In a toy's tail joint a swinging lever sits over a spring clutch on a moulded socket. One part is the lever's pivot and also holds the stack together.

Heights are from the step at the bottom of the socket's bore:
- Socket: plastic bore of 2.475 mm up to 5.6 mm. The part stays fixed here for life.
- Lever: bore 2.65 mm, upper face at 10.3 mm. A spring pushes it up with about 13 N at most, and it must turn freely.
- Upper bearing: bore 2.65 mm from 11.3 to 15.0 mm, in the gear case.
- From 10.6 mm up, a crank sweeps to within 2.6 mm of the axis.
- Side load from the lever: 22.5 N at 9.2 mm.

It is greased, must not rust indoors, and goes in with one press stroke. 50,000 a year.

The bores settle the diameter at 2.5 mm: a press with a knurled end in the socket, 0.15 mm of play in lever and upper bearing. A plain end would have a press of 0.025 mm alone, which can vanish in the bore's tolerance. So a straight knurl of 24 ridges runs from 1 to 5 mm, 2.58 mm across its crests when plated: this bites 0.05 mm into the socket all round and still passes through the lever's bore. Held at both ends, the pin bends little. Over a 6 mm span the stress is 22.5 x 3.6 x 2.4 / 6 / 1.53 mm³ = 21 MPa, so soft steel will do.

The lever needs a stop at 10.3 mm. A collar in one piece with the pin can't work loose as a clip can. It is 4.4 mm across, which leaves 0.4 mm to the crank, and 0.8 mm thick, which leaves 0.2 mm under the upper bearing.

At this volume the pin is cold headed from C10C wire. The collar takes about 2.5 mm of wire length, an easy upset, and wastes nothing; turning would cut the whole shank down from 4.4 mm bar. The knurl is rolled on after heading, as a screw's thread is. Nickel plating keeps rust off.

The pin is 14.6 mm long and ends 0.4 mm short of the bearing's top. Both ends have 0.3 mm chamfers to start them in their bores.

The part in CadQuery (millimetres):

```python
"""Rocker pin, with a knurl at its lower end."""

import cadquery as cq

ROCKER_PIN_D = 2.5
LEAD_IN = 0.3
KNURL_D, KNURL_RIDGES = 2.58, 24  # across the crests, when plated
KNURL_FROM, KNURL_TO = 1, 5  # from the pin's lower end
ROCKER_Z = 23.9
ROCKER_T = 2.4
PIN_SEAT_Z, PIN_COLLAR_D, PIN_COLLAR_H, PIN_TOP = 16, 4.4, 0.8, 30.6
PIN_COLLAR_Z = ROCKER_Z + ROCKER_T

pin = (
    cq.Workplane("XY")
    .circle(ROCKER_PIN_D / 2)
    .extrude(PIN_TOP - PIN_SEAT_Z)
    .edges("%CIRCLE")
    .chamfer(LEAD_IN)
)

# ridges that bite into the socket's bore
ridge = (
    cq.Workplane("XY")
    .workplane(offset=KNURL_FROM)
    .polyline([(KNURL_D / 2, 0), (KNURL_D / 2 - 0.1, 0.1), (KNURL_D / 2 - 0.1, -0.1)])
    .close()
    .extrude(KNURL_TO - KNURL_FROM)
)
ridges = (
    cq.Workplane("XY")
    .polarArray(0, 0, 360, KNURL_RIDGES)
    .eachpoint(lambda loc: ridge.val().moved(loc))
)

collar = (
    cq.Workplane("XY")
    .workplane(offset=PIN_COLLAR_Z - PIN_SEAT_Z)
    .circle(PIN_COLLAR_D / 2)
    .extrude(PIN_COLLAR_H)
)

result = pin.union(ridges).union(collar)
```
